- Closes the battery opening in the floor of a walking robot and carries the battery, so that both come out together.
- Datum: centre of the opening, on the floor's underside. The opening is 78 long and 62 wide.
- Four M3 threads in the floor at (±24, ±36.5), open downward.
- Two M2 screw heads, 4 across and 1.6 high, stand out under the floor at (40.3, ±38.9). The cover must pass beside them.
- Battery: 70 x 56 x 37 mm, 310 g, in a soft sleeve with rounded long edges. Foam 1 mm thick goes under it and at both ends.
- A plate closes the space 41.5 mm above the datum.
- Pupils carry the robot and turn it over, so the pack's 3 N can act in any direction. It must not slide or rattle.
- 500 needed yearly.

The pack must stay put whichever way up the robot is, so it needs stops lengthwise and a hold across and upward. A single piece of 1.5 mm aluminium 5052-H32, laser-cut, folded twice and anodised, gives both.

Two tabs, 30 wide, stand 72 mm apart inside: 70 for the pack and 1 for the foam at each end. Outside they measure 75, so they enter the 78 mm opening with 1.5 mm to spare at each end. Notches beside them keep the short bends from tearing.

A 20 mm strap passes through two 23 x 2 slots close to the pack's sides and holds it down. Foam, pack and strap stack to 39 mm, which leaves 2.5 mm below the plate above.

The cover is 86 x 86 with cut corners. It overlaps the floor by 12 mm at the sides, where the four 3.2 mm screw holes lie.

The part in FreeCAD (millimetres):

```python
"""Belly cover. It carries the battery, between two tabs and under a strap. Its underside is z = 0, so the datum on the floor's underside lies at z = 1.5."""

import FreeCAD as App
import Part
from FreeCAD import Vector
from math import sin, tan

T = BEND_R = 1.5  # every bend has an inside radius of one thickness
RELIEF = 1.5  # notch beside a bend that would tear
M3_CLEAR = 3.2
BATTERY = (70, 56, 37)
BELLY_COVER = (86, 86)
BELLY_CORNER = 13
BELLY_SCREWS = (48, 73)
STRAP_W = 20
STRAP_T = 1
END_TAB, END_PAD = (30, 11), (28, 9, 1)  # they hold the battery lengthwise


def grid(width, depth, x=0, y=0):
    return [(x + i * width / 2, y + j * depth / 2) for i in (-1, 1) for j in (-1, 1)]


def mirrored(corners):
    """The corners of a right half, and after them those of the left."""
    return [*corners, *((-x, *rest) for x, *rest in reversed(corners) if x)]


def quartered(corners):
    """The corners of the first quadrant, carried all round."""
    return mirrored([*((x, -y, *r) for x, y, *r in reversed(corners)), *corners])


def outline(corners):
    """A face through corners (x, y), or (x, y, radius) where they are rounded."""
    points = [Vector(c[0], c[1], 0) for c in corners]
    turns = []
    for i, (x, y, *radius) in enumerate(corners):
        corner = points[i]
        if not radius:
            turns.append([corner])
            continue
        r = radius[0]
        back = (points[i - 1] - corner).normalize()
        onward = (points[(i + 1) % len(points)] - corner).normalize()
        inward = (back + onward).normalize()
        angle = back.getAngle(onward) / 2
        start = corner + back * (r / tan(angle))
        middle = corner + inward * (r / sin(angle) - r)
        end = corner + onward * (r / tan(angle))
        turns.append([start, middle, end])
    edges = []
    for i, turn in enumerate(turns):
        edges.append(Part.LineSegment(turns[i - 1][-1], turn[0]).toShape())
        if len(turn) == 3:
            edges.append(Part.Arc(*turn).toShape())
    return Part.Face(Part.Wire(edges))


def holes(spots, diameter):
    return [Part.makeCylinder(diameter / 2, T + 2, Vector(x, y, -1)) for x, y in spots]


def slot(at, size):
    x, y = at
    r = size[1] / 2
    s = size[0] / 2 - r
    a, b = Vector(x - s, y - r, -1), Vector(x + s, y - r, -1)
    c, d = Vector(x + s, y + r, -1), Vector(x - s, y + r, -1)
    wire = Part.Wire([
        Part.LineSegment(a, b).toShape(),
        Part.Arc(b, Vector(x + s + r, y, -1), c).toShape(),
        Part.LineSegment(c, d).toShape(),
        Part.Arc(d, Vector(x - s - r, y, -1), a).toShape(),
    ])
    return Part.Face(wire).extrude(Vector(0, 0, T + 2))


BATTERY_END = BATTERY[0] / 2 + END_PAD[2]

x, y, root, half = BELLY_COVER[0] / 2, BELLY_COVER[1] / 2, BATTERY_END - BEND_R, END_TAB[0] / 2
notch = [(root, half), (root - RELIEF, half, 0.7), (root - RELIEF, half + RELIEF, 0.7), (x, half + RELIEF, 1)]

floor = outline(quartered([*notch, (x, y - BELLY_CORNER, 3), (x - BELLY_CORNER, y, 3)])).extrude(Vector(0, 0, T))
cuts = holes(grid(*BELLY_SCREWS), M3_CLEAR)
for side in (-1, 1):
    cuts.append(slot((0, side * (BATTERY[1] / 2 + STRAP_T)), (STRAP_W + 3, 2 * STRAP_T)))
floor = floor.cut(cuts)

section = Part.Face(Part.makePolygon([
    Vector(root, -half, 0),
    Vector(root, half, 0),
    Vector(root, half, T),
    Vector(root, -half, T),
    Vector(root, -half, 0),
]))
bend = section.revolve(Vector(root, 0, T + BEND_R), Vector(0, -1, 0), 90)

# the tab's outline stands upright: its x runs along y, its y along z
tab = outline(mirrored([(half, 0), (half, END_TAB[1], 2)]))
tab.Placement = App.Placement(Vector(BATTERY_END, 0, T + BEND_R), App.Rotation(Vector(1, 1, 1), 120))
tab = tab.extrude(Vector(T, 0, 0))

ends = [bend, tab]
ends += [s.rotated(Vector(0, 0, 0), Vector(0, 0, 1), 180) for s in ends]
cover = floor.multiFuse(ends).removeSplitter()

result = cover
Part.show(result)
```
